Inside a servo, one piece must locate motor, gears, output and sensor. Datum: motor's front face, case centre; z up, +x toward the output.

- Case: rebate 38.2 × 18.0, z = 0 to 4.7; an O-ring of 0.6 cord sits round the deck at its top, in a step 39.4 × 19.2 from z = 4.25. The cover, with the same opening, continues above and presses down at z = 5.2 by the 2 mm screws (±17.5, ±7.4).
- Motor, x = −9: nose 5.0 × 0.9; pinion 3.5 across, up to z = 3.9.
- First gear, x = −0.75: wheel 14.1, z = 2.8 to 3.8; flanged bush 3.6 × 1.8, face at z = 2.6.
- Second gear, x = −9.75: fixed 2 mm pin from z = 5.1; gear bears at z = 7.3, its hollow 6.4 across from z = 4.2.
- Output, x = 10: bearing bore 6, z = 4.2 to 7.2, up to 237 N sideways.
- Sensor, x = 10: 9 square, 5 high, front at z = 1.1, shaft 3; 1.6 screws at y = ±6.25.

100,000 a year.

Every seat here opens up or down, so a straight-pull moulding makes them all in one piece and holds their positions together. PA6-GF30 gives the stiffness.

The body is 38.0 × 17.8, 0.1 clear a side, with crush ribs that centre it in the case. Its rim is closed outside the screws, carries the O-ring and stands 1.2 into the cover. Four 0.14 pips crush under the cover's posts and take up height scatter.

A 5.6 post bridges the motor pinion in a 4.0 chamber. It narrows to 4.4 at the top, where six ribs grip the short pin over 1.9.

The output bearing slides on a hollow 5.98 journal, through which the sensor's shaft passes. At its 7.0 foot, 237 N acting 3.3 higher bends it with about 25 MPa. Below, a fence locates the sensor, and its screw bosses end 0.1 short so that the heads clamp it.

The model, in CadQuery:

```python
"""Gear deck. Carries the pins, the lower bearing and the sensor, and centres the motor.

Heights run from the underside of the servo; the motor's front face, z = 0 in the brief, lies at DECK_Z = 23.5.
"""

import cadquery as cq

UPPER_JOINT_Z = 28.2
WALL = 1.3
DRAFT = 0.5
LEAD_IN = 0.3
SCREW_X, SCREW_Y = 17.5, 7.4
OUTPUT_X = 10.0
ROOM_OFFSET = 1.6  # the top cover's room and the case's rebates pass this far outside the screws' axes
ROOM_L, ROOM_W = 2 * (SCREW_X + ROOM_OFFSET), 2 * (SCREW_Y + ROOM_OFFSET)
SPIGOT_PLAY, SPIGOT_EDGE = 0.1, 0.2  # the deck's play a side, for moulding scatter and damp; the lead-in of its rim
SPIGOT_OFFSET = ROOM_OFFSET - SPIGOT_PLAY
CORNER_OFFSET = 0.8  # all their corners are centred this far outside the screws, which leaves a wall there
SIDE_RIB_R, SIDE_RIB_PITCH, SIDE_RIB_BITE = 0.4, 6.0, 0.02  # crush ribs that take up this play round the deck
MESH_1 = (0.3, 9, 46)
MESH_3 = (0.4, 10, 35)
MESH_4 = (0.5, 10, 33)
FACE_GAP = 0.4


def centres(mesh):
    return mesh[0] * (mesh[1] + mesh[2]) / 2


CENTRE_PIN_X = OUTPUT_X - centres(MESH_4)
SHORT_PIN_X = CENTRE_PIN_X - centres(MESH_3)
MOTOR_X = CENTRE_PIN_X - centres(MESH_1)
WHEEL_1_Z = 26.3
WHEEL_1_B = 1.0
WHEEL_2_Z = WHEEL_1_Z + WHEEL_1_B + FACE_GAP
POST_TOP_Z = 30.8  # low, so that the second gear has a long bore
PIN_D = 2.0
BUSH_D = 3.6
BUSH_L = 1.8
BUSH_FLANGE_D = 4.4
BUSH_FLANGE_H = 0.3
BUSH_SEAT_D = BUSH_D - 0.03  # a knurl keys the bush into the nylon
RIB_SEAT_PLAY = 0.1
LOWER_BUSH_Z = 26.1
BEARING_BORE = 6.0
LOWER_BEARING_Z = WHEEL_2_Z
LOWER_BEARING_W = 3.0
JOURNAL_D = BEARING_BORE - 0.02
BUSH_BOSS_D = 5.6
WEB_T = 1.0
GROOVE_H = 0.45
UPPER_GROOVE_Z = UPPER_JOINT_Z - GROOVE_H
CHANNEL_D = 2.4
DECK_Z, DECK_UNDER_Z, DECK_FLOOR_Z, GUARD_Z, DECK_RIM_Z = 23.5, 24.6, 25.9, 27.3, 29.4  # the rim stands 1.2 into the top cover
RIM_T, GATE_BOSS_X, GATE_BOSS_D = 0.9, 3.9, 2.2
DECK_CORNER_Z = 28.6
PIP_D = 0.7
PIP_H = 0.14
PIP_OFFSET = 1.0
RECESS_D, CHAMBER_D, CHAMBER_Z = 14.5, 4.0, 27.7
POST_D, POST_STEP_Z, POST_TIP_D = 5.6, 28.7, 4.4
JOURNAL_FOOT_D, JOURNAL_TOP_Z, SENSOR_HOLE_D = 7.0, LOWER_BEARING_Z + LOWER_BEARING_W - 0.1, 3.3
PIN_Z, SHORT_PIN_Z, PIN_BITE = LOWER_BUSH_Z - BUSH_L, CHAMBER_Z + RIM_T, 0.03
SENSOR_SCREW_Y, SENSOR_BOSS_D, SENSOR_PILOT_D, SENSOR_PILOT_H, SENSOR_FENCE_H = 6.25, 3.8, 1.35, 4.6, 2.5
SENSOR_NIP = 0.1  # the bosses end short of the sensor's back, so that the screw heads clamp it
FOOT_POST_R, SCREW_HOLE_D = 2.2, 2.1
MOTOR_BOSS_D = 5.0
SENSOR_SIDE = 9.0
SENSOR_H = 5.0
SENSOR_Z = DECK_UNDER_Z - SENSOR_H
CORNERS = [(sx, sy) for sx in (1, -1) for sy in (1, -1)]


def level(z, x=0):
    return cq.Workplane("XY", origin=(x, 0, z))


def cone(d0, d1, height, x, y, z):
    """A cone that stands on z, d0 wide at its foot and d1 at its top."""
    return cq.Workplane(obj=cq.Solid.makeCone(d0 / 2, d1 / 2, height, cq.Vector(x, y, z)))


def rim_section(offset):
    """The outline whose sides pass offset outside the axes of the four case screws."""
    return (
        cq.Sketch()
        .rect(2 * (SCREW_X + offset), 2 * (SCREW_Y + offset))
        .vertices()
        .fillet(offset - CORNER_OFFSET)
        .reset()
    )


def side_ribs(offset, radius):
    """Crush ribs along the four sides of the case, their centres offset outside the screws' axes."""
    return (
        cq.Sketch()
        .rarray(SIDE_RIB_PITCH, 2 * (SCREW_Y + offset), 5, 2)
        .circle(radius)
        .reset()
        .rarray(2 * (SCREW_X + offset), SIDE_RIB_PITCH, 2, 2)
        .circle(radius)
        .reset()
    )


def corner_posts(radius, z0, z1):
    """A post round each case screw, run out into both walls."""
    reach = ROOM_OFFSET + WALL / 2
    x, y = SCREW_X - radius + 0.1, SCREW_Y - radius + 0.1
    return (
        level(z0)
        .rarray(2 * SCREW_X + reach - radius, 2 * SCREW_Y + reach - radius, 2, 2)
        .rect(radius + reach, radius + reach)
        .extrude(z1 - z0)
        .edges(cq.selectors.BoxSelector((-x, -y, z0), (x, y, z1)))
        .fillet(radius)
    )


length, width = ROOM_L - 2 * SPIGOT_PLAY, ROOM_W - 2 * SPIGOT_PLAY
bush_seat_z = LOWER_BUSH_Z - BUSH_FLANGE_H
pin_seat_d, pin_seat_h = PIN_D + RIB_SEAT_PLAY, POST_TOP_Z - SHORT_PIN_Z

# The rim, closed round the screws, carries the case ring and centres the top cover; the skirt, open at the corners, stands in the case on crush ribs
rim = rim_section(SPIGOT_OFFSET)
deck = level(UPPER_GROOVE_Z).placeSketch(rim).extrude(DECK_RIM_Z - UPPER_GROOVE_Z, taper=DRAFT)
deck = deck.union(level(UPPER_GROOVE_Z).placeSketch(rim).extrude(DECK_Z - UPPER_GROOVE_Z, taper=DRAFT))
deck = deck.faces("<Z").edges().chamfer(LEAD_IN)
deck = deck.faces(">Z").edges().chamfer(SPIGOT_EDGE, SPIGOT_EDGE / 2)
deck = deck.union(
    level(UPPER_GROOVE_Z)
    .placeSketch(side_ribs(ROOM_OFFSET + SIDE_RIB_BITE - SIDE_RIB_R, SIDE_RIB_R))
    .extrude(DECK_Z + 2 * LEAD_IN - UPPER_GROOVE_Z, taper=DRAFT)
)
deck = deck.cut(
    level(DECK_Z).rarray(2 * SCREW_X, 2 * SCREW_Y, 2, 2).circle(SCREW_HOLE_D / 2).extrude(DECK_RIM_Z - DECK_Z)
)
channels = (
    cq.Sketch()
    .rarray(2 * SCREW_X + CHANNEL_D, 2 * SCREW_Y + CHANNEL_D, 2, 2)
    .rect(2 * CHANNEL_D - 0.1, 2 * CHANNEL_D - 0.1)
    .reset()
    .vertices()
    .fillet(CHANNEL_D / 2 - 0.05)
    .reset()
)
deck = deck.cut(level(UPPER_GROOVE_Z).placeSketch(channels).extrude(DECK_Z - UPPER_GROOVE_Z, taper=-DRAFT))
room = (
    cq.Sketch()
    .rect(length - 2 * RIM_T, width - 2 * RIM_T)
    .rarray(2 * SCREW_X, 2 * SCREW_Y, 2, 2)
    .circle(FOOT_POST_R, mode="s")
    .reset()
)
for z0, z1 in ((DECK_RIM_Z, DECK_FLOOR_Z), (DECK_Z, DECK_UNDER_Z)):
    deck = deck.cut(level(z0).placeSketch(room).extrude(z1 - z0))

# Seats for the top cover's posts, a pip on each
deck = deck.cut(corner_posts(FOOT_POST_R + 0.2, DECK_CORNER_Z, DECK_RIM_Z))
for sx, sy in CORNERS:
    deck = deck.union(
        cone(PIP_D, PIP_D - 2 * PIP_H, PIP_H, sx * (SCREW_X - PIP_OFFSET), sy * (SCREW_Y - PIP_OFFSET), DECK_CORNER_Z)
    )

# Guard round the first wheel, and the post for the short pin
deck = deck.union(
    level(DECK_FLOOR_Z, CENTRE_PIN_X).circle(RECESS_D / 2 + RIM_T + 0.1).extrude(GUARD_Z - DECK_FLOOR_Z)
)
for d, z0, z1 in ((POST_D, DECK_FLOOR_Z, POST_STEP_Z), (POST_TIP_D, POST_STEP_Z, POST_TOP_Z)):
    deck = deck.union(level(z0, SHORT_PIN_X).circle(d / 2).extrude(z1 - z0))
deck = deck.cut(
    level(POST_TOP_Z, CENTRE_PIN_X).circle(RECESS_D / 2 + 0.05).extrude(DECK_FLOOR_Z - POST_TOP_Z, taper=DRAFT)
)

# Journal for the lower bearing, with webs to the rim
web_h = GUARD_Z - DECK_FLOOR_Z
deck = deck.union(level(DECK_FLOOR_Z, OUTPUT_X).rect(WEB_T, width - RIM_T).extrude(web_h))
deck = deck.union(
    level(DECK_FLOOR_Z, OUTPUT_X).box(length / 2 - OUTPUT_X - RIM_T / 2, WEB_T, web_h, centered=(False, True, False))
)
journal = [
    (0, DECK_FLOOR_Z), (JOURNAL_FOOT_D, DECK_FLOOR_Z), (JOURNAL_FOOT_D - 0.1, LOWER_BEARING_Z), (JOURNAL_D, LOWER_BEARING_Z), (JOURNAL_D, JOURNAL_TOP_Z - LEAD_IN),
    (JOURNAL_D - LEAD_IN, JOURNAL_TOP_Z), (0, JOURNAL_TOP_Z)]
deck = deck.union(
    cq.Workplane("XZ", origin=(OUTPUT_X, 0, 0))
    .polyline([(d / 2, z) for d, z in journal])
    .close()
    .revolve(360, (0, 0, 0), (0, 1, 0))
)

# Underside: motor pad, bush boss and ribs; the sensor's fence and screw bosses; a boss that keeps the gate's stub off every fit
pad_h = DECK_UNDER_Z - DECK_Z
for x, r in ((MOTOR_X, MOTOR_BOSS_D / 2 + WALL), (CENTRE_PIN_X, BUSH_BOSS_D / 2)):
    deck = deck.union(level(DECK_Z, x).circle(r).extrude(pad_h))
    deck = deck.union(level(DECK_Z, x).rect(WEB_T, width - RIM_T).extrude(pad_h))
deck = deck.union(
    level(DECK_Z, MOTOR_X).box(CENTRE_PIN_X - MOTOR_X, WEB_T, pad_h, centered=(False, True, False))
)
deck = deck.union(
    level(DECK_UNDER_Z, OUTPUT_X).rect(SENSOR_SIDE + 2 * WEB_T, SENSOR_SIDE + 2 * WEB_T).extrude(-SENSOR_FENCE_H)
)
sensor_screws = [(OUTPUT_X, SENSOR_SCREW_Y), (OUTPUT_X, -SENSOR_SCREW_Y)]
deck = deck.union(
    level(DECK_UNDER_Z)
    .pushPoints(sensor_screws)
    .circle(SENSOR_BOSS_D / 2)
    .extrude(SENSOR_NIP - SENSOR_H, taper=DRAFT)
)
deck = deck.union(
    level(DECK_UNDER_Z, GATE_BOSS_X).circle(GATE_BOSS_D / 2).extrude(SENSOR_NIP - SENSOR_H, taper=DRAFT)
)
deck = deck.cut(
    level(SENSOR_Z, OUTPUT_X).rect(SENSOR_SIDE + 0.15, SENSOR_SIDE + 0.15).extrude(SENSOR_H, taper=DRAFT)
)

# Holes
deck = deck.cut(level(SENSOR_Z).pushPoints(sensor_screws).circle(SENSOR_PILOT_D / 2).extrude(SENSOR_PILOT_H))
deck = deck.cut(
    cone(SENSOR_HOLE_D + 0.16, SENSOR_HOLE_D, JOURNAL_TOP_Z - DECK_UNDER_Z, OUTPUT_X, 0, DECK_UNDER_Z)
)
deck = deck.cut(level(DECK_Z, MOTOR_X).circle(MOTOR_BOSS_D / 2 + 0.03).extrude(DECK_UNDER_Z - DECK_Z))
deck = deck.cut(cone(MOTOR_BOSS_D + 0.4, MOTOR_BOSS_D + 0.06, LEAD_IN, MOTOR_X, 0, DECK_Z))
deck = deck.cut(level(DECK_Z, MOTOR_X).circle(CHAMBER_D / 2).extrude(CHAMBER_Z - DECK_Z))
deck = deck.cut(level(DECK_FLOOR_Z, CENTRE_PIN_X).circle(BUSH_SEAT_D / 2).extrude(PIN_Z - DECK_FLOOR_Z))
deck = deck.cut(
    level(DECK_FLOOR_Z, CENTRE_PIN_X).circle(BUSH_FLANGE_D / 2 + 0.1).extrude(bush_seat_z - DECK_FLOOR_Z)
)

# Seat of the short pin, which is pressed in between ribs
deck = deck.cut(level(POST_TOP_Z, SHORT_PIN_X).circle(pin_seat_d / 2).extrude(-pin_seat_h))
deck = deck.cut(cone(pin_seat_d, pin_seat_d + 0.3, LEAD_IN, SHORT_PIN_X, 0, POST_TOP_Z - LEAD_IN))
rib_r = 0.25
deck = deck.union(
    level(POST_TOP_Z - LEAD_IN, SHORT_PIN_X)
    .polarArray((PIN_D - PIN_BITE) / 2 + rib_r, 30, 360, 6)
    .circle(rib_r)
    .extrude(LEAD_IN - pin_seat_h)
)

result = deck
```
